- One of the two shorter sides of a rectangular top frame that carries a car floor.
- Datum: the rail's middle.
- Two end rails, 50 mm square, cross its ends; their inner faces are at ±580 mm.
- Two inner rails, 50 mm square, butt against its inner face at ±340 mm. They carry the workpiece and must be set to position at assembly.
- All rails lie level, top and bottom.
- Joining plates come from below, with M8 screws at ±520 and ±560 mm and close to ±340 mm.
- Load: it steadies the inner rails' ends. In a 1.5 m/s² stop each may pass on 190 N along this rail, a quarter of 500 kg.
- Indoors, dusty.
- 100 a year.

A force of 190 N along a 50 mm rail is nothing to its strength; what matters is adjustment. I take standard 50 × 50 mm slotted profile in 6063. Its 8 mm slots accept M8 nuts anywhere along the length, so the inner rails can be slid into line before they are tightened, and no joint needs a drilled position. The section matches its neighbours, which keeps the frame flush above and below.

The rail is sawn to 1,160 mm, to fit between the end rails. Square ends matter, since they set the frame's corners. The profile is hollow, with a 20 mm bore and four small chambers, which keeps it light.

The rail has no cross holes. No screw, pin or lead of this product would enter them, as every joint holds by nuts in the slots, so it needs no drilling. After sawing it is anodised. Buying profile avoids a die and any welding.

The model, in CadQuery:

```python
"""Side rail, drawn on end about its middle: z runs along it; as fitted, x points to the inner rails and y up."""

import cadquery as cq

RAIL = 50
RAIL_SLOT = dict(mouth=8, lip=4.5, wide=20, deep=12.2)  # slot 8 profile system
FRAME_L = 1260
SIDE_RAIL_L = FRAME_L - 2 * RAIL


def groove(slot, length):
    """The room of a T-slot in the bottom (-y) side of the rail."""
    mouth, lip, room, deep = slot["mouth"] / 2, slot["lip"], slot["wide"] / 2, slot["deep"]
    half = [(mouth, 0), (mouth, lip), (room, lip), (room, deep - room + mouth), (mouth, deep)]
    points = [(-s, d) for s, d in half] + half[::-1]
    return (
        cq.Workplane("XY", origin=(0, -RAIL / 2, 0))
        .polyline(points)
        .close()
        .extrude(length / 2, both=True)
    )


result = (
    cq.Workplane("XY")
    .box(RAIL, RAIL, SIDE_RAIL_L)
    .edges("|Z")
    .chamfer(1)
    .faces(">Z")
    .workplane()
    .rarray(35, 35, 2, 2)
    .rect(9, 9)
    .cutThruAll()
    .faces(">Z")
    .workplane(origin=(0, 0, 0))
    .hole(20)
)

slot = groove(RAIL_SLOT, SIDE_RAIL_L)
for turn in range(4):
    result = result.cut(slot.rotate((0, 0, 0), (0, 0, 1), 90 * turn))
```
